A drone's folding arm turns on an upright M5 bolt through two plastic lugs. Design the bush for one lug; the same piece, turned over, serves the other. We need 3,200 a year.

Measure from the middle of the hinge. The lug has an 8 mm hole and runs there from 18.34 to 28 mm; its inner face is slightly drafted. The moving knuckle's face is at 18 mm, and it must turn against the bush, not the plastic. Outside the lug, the bolt's head or nut clamps down.

At full thrust the arm puts 64 N m on the hinge. If the bolt took it all, each bush would see 1.4 kN sideways. The arm is folded by hand several times a day, in dust and wet.

The bush has two jobs: to spread the bolt's side load in the plastic, and to give the knuckle a metal face. Brass C360 turns quickly from bar, does not rust and runs well against a steel bolt.

The barrel is 8.08 mm across, a press fit in the 8 mm hole. Over the 9.66 mm lug, 1.4 kN gives about 18 MPa on the plastic; a bare 5 mm bolt would give 29 MPa.

The barrel is 9.95 mm long, so it stands about 0.3 mm proud of the lug's inner face and leaves 0.05 mm to the knuckle. An 11 mm flange, 1 mm thick, stops it at the right depth and takes the bolt head or nut. The bore is 5.1 mm, and a small chamfer starts the barrel in its hole.

CAD program (build123d, mm):

```python
"""Hinge bush, drawn for the upper lug: z = 0 is the lug's outer face, 28 mm above the middle of the hinge, and the barrel points down to the knuckle."""

from build123d import *

BLOCK_H = 56
KNUCKLE_H = 36
BUSH_D = 8


def outline(corners, plane=Plane.XY):
    """A flat face through corners (u, v), or (u, v, radius) where they are rounded."""
    if sum(a[0] * b[1] - a[1] * b[0] for a, b in zip(corners, [*corners[1:], corners[0]])) < 0:
        corners = corners[::-1]
    face = Face(Wire.make_polygon([c[:2] for c in corners]))
    for u, v, radius in (c for c in corners if len(c) > 2):
        face = face.fillet_2d(radius, [face.vertices().sort_by_distance((u, v, 0))[0]])
    return face.moved(plane.location)


def round_about_z(profile):
    """The half section of a piece that is round about z, from (radius, z)."""
    return outline(profile, Plane.XZ)


BUSH_BORE, BUSH_FLANGE = 5.1, (11, 1)


def hinge_bush_profile():
    length, r = (BLOCK_H - KNUCKLE_H) / 2 - 0.05, BUSH_D / 2 + 0.04
    return [(r - 0.4, -length), (r, 0.4 - length), (r, 0), (BUSH_FLANGE[0] / 2, 0), (BUSH_FLANGE[0] / 2, BUSH_FLANGE[1])]


profile = hinge_bush_profile()
with BuildPart() as bush:
    revolve(round_about_z([(BUSH_BORE / 2, profile[0][1]), *profile, (BUSH_BORE / 2, profile[-1][1])]), Axis.Z)

result = bush.part
```
